- Grip at each side of a rack unit's front. Someone hooks a finger in it and draws the unit out.
- It stands on an upright steel plate, 1.9 mm thick. Datum: the plate's front face, at mid-height.
- The plate has two 2.9 mm holes, 13 mm above and below the datum, countersunk to 5.5 mm from behind. Its back lies on the rack post and must stay flat.
- Rack screws with 10 mm heads sit 9.55 mm outboard of the line of holes, and may stand 2 mm nearer, as their M6 threads pass through slots 10 mm long.
- Load: 200 N straight outward at the middle of the grip.
- A rack door leaves 38 mm before the plate.
- Dry indoor air, bare hands.
- 3,000 a year.

The pull has to pass through two small holes, and the rack screws limit the width. I bend a U from 4 mm S355 rod and paint it black. M2.5 countersunk screws, 8 mm long, come from behind and stay flush. They engage 6.1 mm in holes tapped 8 mm deep. The thread leaves 0.75 mm of wall; a 3 mm rod would leave 0.25 mm.

As a simple beam over 26 mm, the grip sees 1,300 N mm, or 207 N/mm² against a yield of 355. Each screw carries 100 N.

The grip's axis stands 24 mm out, so a finger has 22 x 22 mm inside the U, and the front is at 26 mm, clear of the door. The bends have a 5 mm centreline radius, over one rod diameter, which leaves 19 mm of straight leg for the tap. At the worst rack position the rod clears the screw heads by 0.55 mm.

The part in CadQuery (millimetres):

```python
"""Handle."""

import cadquery as cq

HANDLE_D = 4
HANDLE_SPAN = 26
HANDLE_OUT = 24
HANDLE_R = 5
HANDLE_TAP = 8

low, high = -HANDLE_SPAN / 2, HANDLE_SPAN / 2

path = (
    cq.Workplane("YZ")
    .moveTo(0, low)
    .lineTo(-HANDLE_OUT + HANDLE_R, low)
    .tangentArcPoint((-HANDLE_OUT, low + HANDLE_R), relative=False)
    .lineTo(-HANDLE_OUT, high - HANDLE_R)
    .tangentArcPoint((-HANDLE_OUT + HANDLE_R, high), relative=False)
    .lineTo(0, high)
)
handle = cq.Workplane("XZ", origin=(0, 0, low)).circle(HANDLE_D / 2).sweep(path)

holes = (
    cq.Workplane("XZ")
    .pushPoints([(0, low), (0, high)])
    .circle(2.5 / 2)
    .extrude(HANDLE_TAP)
)

result = handle.cut(holes)
```
